Background: a drone's arm folds at a side hinge. When open, a half-shell tongue on the inner half lies along the round nose of the outer half. This part locks the two together.

All places are along the arm from the face where the halves meet:

- The tongue ends at 34. Its outside tapers 4 degrees, from radius 26.8 at 0.
- The outer half has an M48 × 2 thread from 52.5 to 82, chamfered over its last 1.3, and an O-ring 49 mm across at 38 to 41.
- The hinge's ears reach 8.5. A hose passes 31 below the axis.
- Closed, the joint carries 78 N m without play, and still does so after wear.
- It is worked by wet, gloved hands, stays on the arm when open, and must not shake loose.
- 4,000 a year.

Play is the enemy here, so the lock has to wedge. The collar's mouth has the tongue's own 4 degree taper and draws it onto the nose as the thread is turned. It starts at 13, which leaves 4 mm of further travel before the ears; that closes 0.28 mm of radial wear.

Twelve turns move it back 24 mm. Its mouth is then at 37, clear of the tongue, with just under 2 mm of full thread still engaged to hold it there. Behind the taper, a plain bore of 48.3 squeezes the O-ring, whose drag resists vibration.

The grip is 24 shallow flutes on a 56 mm outside, which passes 3 mm above the hose. Flutes run along the axis, so they come with the 6063-T6 extrusion. Taper and thread are turned in one chucking and stay in line. The thinnest wall is 1.2, under a flute at the mouth.

The model, in build123d:

```python
"""Lock collar. Its tapered mouth wedges the inner knuckle's tongue onto the outer knuckle's nose."""

import math
from build123d import *

def tan(angle):
    return math.tan(math.radians(angle))


EAR_R = 8.5
TONGUE_R = 26.8
TONGUE_L = 34
WEDGE, TAKE_UP = 4, 4  # the collar can run on by TAKE_UP to close tolerances and wear
KNUCKLE_L = 82
LOCK_D = 48
LOCK_FROM = 51
COLLAR_D, COLLAR_FROM, COLLAR_TO, COLLAR_CORE = 56, EAR_R + TAKE_UP + 0.5, KNUCKLE_L, 44
COLLAR_TAPER, COLLAR_END_D = (66, 76), 53
FLUTES, FLUTE_R, FLUTE_DEPTH = 24, 3, 0.9


def polygon(points, radius=0, plane=Plane.XY, inset=0):
    """A sketch through points, drawn in by inset, with rounded corners; a point's third number rounds that corner alone."""
    corners = [tuple(p[:2]) for p in points]
    turning = sum(a[0] * b[1] - a[1] * b[0] for a, b in zip(corners, [*corners[1:], corners[0]]))
    with BuildSketch(plane) as sketch:
        Polygon(*(corners if turning > 0 else corners[::-1]), align=None)
        if inset:
            offset(amount=-inset, kind=Kind.INTERSECTION)
        if radius:
            fillet(sketch.vertices(), radius)
        for x, y, own in (p for p in points if len(p) == 3):
            fillet(sketch.vertices().sort_by_distance((x, y, 0))[0], own)
    return sketch.sketch


def turned(profile, axis=Axis.Z):
    """The solid that a profile of (radius, place along the axis) sweeps out."""
    with BuildPart() as body:
        if axis == Axis.X:
            revolve(polygon([(along, radius, *rounded) for radius, along, *rounded in profile]), axis)
        else:
            revolve(polygon(profile, plane=Plane.XZ), axis)
    return body.part


def wedge_r(x):
    return TONGUE_R - x * tan(WEDGE)


WEDGE_END, COLLAR_THREAD = TONGUE_L + TAKE_UP, LOCK_FROM + TAKE_UP
COLLAR_MOUTH = [(wedge_r(COLLAR_FROM), COLLAR_FROM), (wedge_r(WEDGE_END), WEDGE_END), (wedge_r(WEDGE_END), COLLAR_THREAD)]
COLLAR_END = [(COLLAR_END_D / 2 - 0.6, COLLAR_TO), (COLLAR_END_D / 2, COLLAR_TO - 0.6), (COLLAR_END_D / 2, COLLAR_TAPER[1]), (COLLAR_D / 2, COLLAR_TAPER[0])]


def collar_section():
    with BuildSketch() as section:
        Circle(COLLAR_D / 2)
        with PolarLocations(COLLAR_D / 2 + FLUTE_R - FLUTE_DEPTH, FLUTES):
            Circle(FLUTE_R, mode=Mode.SUBTRACT)
        Circle(COLLAR_CORE / 2, mode=Mode.SUBTRACT)
    return section.sketch


thread = [(LOCK_D / 2, COLLAR_THREAD), (LOCK_D / 2, COLLAR_TO - 0.3), (LOCK_D / 2 + 0.3, COLLAR_TO)]
with BuildPart() as collar:
    extrude(Plane.YZ.offset(COLLAR_FROM) * collar_section(), COLLAR_TO - COLLAR_FROM)
    add(turned([(0, COLLAR_FROM), *COLLAR_MOUTH, *thread, (0, COLLAR_TO)], Axis.X), mode=Mode.SUBTRACT)
    add(turned([*COLLAR_END, (COLLAR_D, COLLAR_TAPER[0]), (COLLAR_D, COLLAR_TO)], Axis.X), mode=Mode.SUBTRACT)

result = collar.part
```
